When a pin snaps in a hand cutter, the handles fly together. This piece stands on one handle and must stop the other just before the cutting edges touch.

Datum: the point where it leaves its handle's inner edge, with y square out of the edge and x toward the grips. The handle has an M6 × 0.75 hole there, threaded 11 mm deep and drilled to 14 mm. A lock nut 5 mm high sits on the edge; its outer 1.5 mm is a plain recess, 6.2 mm wide.

The other handle's flat landing meets the piece at (−7.9, 42.3). It is square to a line that leans 10° from y, toward −x. The thrust is 2.2 kN with full force on the grips, plus the blow of the snap. Everything is steamed at 134 °C after use. Make 2,000 a year.

The landing is 7.9 mm to one side of the hole's axis, so a straight rod would miss it. I bend 6 mm wire of 420 stainless once: 10 mm straight, 20° at R60, then 12.5 mm straight. One easy bend suits a wire bender, and the straight foot leaves room for the thread.

The tip is ground square to the 10° thrust line, over the half that would stand proud, so the landing pushes along the rod and not across it. At the bow the thrust passes 2.1 mm from the centreline: 2,220 / 28.3 + 2,220 × 2.1 / 21.2 = 299 MPa. Hardened to 48 HRC, the rod has a good margin for the blow, which is still to be tested.

The thread is 13.5 mm long. Nine are in the handle, and the rest ends inside the nut's recess, so no thread shows. Both ends are chamfered by 1 mm.

The model, in CadQuery:

```python
"""Stop rod. Meets the other handle just before the edges touch, and takes the blow when the pin snaps."""

import math

import cadquery as cq

ROD_D = 6
ROD_CHAMFER = 1
ROD_FOOT, ROD_BEND, ROD_R, ROD_TIP = 10, 20, 60, 12.5
ROD_THRUST = 10  # the lean of the line from its foot to its tip; the tip is ground square to it
ROD_IN = 9

bend = math.radians(ROD_BEND)
thrust = math.radians(ROD_THRUST)
bend_end = (ROD_R * (math.cos(bend) - 1), ROD_FOOT + ROD_R * math.sin(bend))
ROD_END = cq.Plane(
    origin=(bend_end[0] - ROD_TIP * math.sin(bend), bend_end[1] + ROD_TIP * math.cos(bend), 0),
    xDir=(0, 0, 1),
    normal=(-math.sin(thrust), math.cos(thrust), 0),
)

path = (
    cq.Workplane("XY")
    .moveTo(0, -ROD_IN)
    .lineTo(0, ROD_FOOT)
    .tangentArcPoint(bend_end, relative=False)
    .polarLine(ROD_TIP, 90 + ROD_BEND)
)
rod = (
    cq.Workplane("XZ")
    .workplane(offset=ROD_IN)
    .circle(ROD_D / 2)
    .sweep(path)
    .faces("%PLANE")
    .edges()
    .chamfer(ROD_CHAMFER)
)
rod = rod.cut(cq.Workplane(ROD_END).rect(2 * ROD_D, 2 * ROD_D).extrude(ROD_D))

result = rod
```
